A telescopic screwdriver shaft must turn its lower half while that half slides up to 18 mm. A cross screw in the inner shaft passes through a lengthwise slot in the outer sleeve. One of these parts sits on each end of the screw and carries the torque.

- Datum: shaft axis.
- Cross screw: hardened, 2.97 mm. Room along it from 3 to 7 mm from the axis.
- Slot: 5.1 mm wide, hardened. Its wall is met between 3.08 and 5.43 mm from the axis.
- Torque: 0.3 N m running, 2 N m at cut-off, shared by two.
- Sliding under torque should be as free as possible; greased, open to the air.
- 1,600 a year.

A fixed pin would drag in the slot, so this part rolls. It is 5 mm outside and 3 mm in the bore. Sliding then happens only at the bore, and the drag falls to 3/5 of a plain pin's.

At 2 N m each roller takes 2,000/(2 × 4.26) = 235 N over a line 2.35 mm long. Contact pressure is 0.418 × √(100 × 210,000/2.5) = 1,200 MPa, far beyond soft steel. Hence 100Cr6, hardened through to 60 HRC.

It is drilled and parted off from bar, then ground in the bore and outside after hardening, which would otherwise spoil the 0.03 play on the screw and 0.1 in the slot. The length of 3.9 leaves 0.1 of end play in its 4 mm room. Edges are broken by only 0.1, to keep the contact line long.

CAD program (build123d, mm):

```python
"""Float roller. Z is its own axis and points outward along the cross screw; z = 0 is its inner end, 3.05 from the shaft axis."""

from build123d import *

LEAD_IN = 0.5
ROLLER_D = 5
ROLLER_BORE = 3
ROLLER_L = 3.9


def stepped(steps, edge=LEAD_IN):
    """The side (radius, height) of a shaft of rising steps (diameter, from, to), its outer corners chamfered."""
    radii, side = [0, *(d / 2 for d, _, _ in steps), 0], []
    for k, (d, low, high) in enumerate(steps, 1):
        r = d / 2
        side += [(r - edge, low), (r, low + edge)] if r - radii[k - 1] > edge + 0.1 else [(r, low)]
        side += [(r, high - edge), (r - edge, high)] if r - radii[k + 1] > edge + 0.1 else [(r, high)]
    return side


def bored(steps, edge=LEAD_IN):
    """The side of a through bore of rising steps, with a lead-in at both mouths."""
    side = [(d / 2, z) for d, low, high in steps for z in (low, high)]
    (r0, z0), (r1, z1) = side[0], side[-1]
    return [(r0 + edge, z0), (r0, z0 + edge), *side[1:-1], (r1, z1 - edge), (r1 + edge, z1)]


def turned(outside, inside=None, mode=Mode.ADD):
    """Revolves a side about Z, solid or round a bore."""
    inside = inside or [(0, outside[0][1]), (0, outside[-1][1])]
    with BuildSketch(Plane.XZ) as section:
        Polygon(*outside, *inside[::-1], align=None)
    revolve(section.sketch, Axis.Z, mode=mode)


ROLLER_SIDE, ROLLER_INSIDE = stepped([(ROLLER_D, 0, ROLLER_L)], 0.1), bored([(ROLLER_BORE, 0, ROLLER_L)], 0.1)

with BuildPart() as roller:
    turned(ROLLER_SIDE, ROLLER_INSIDE)

result = roller.part
```
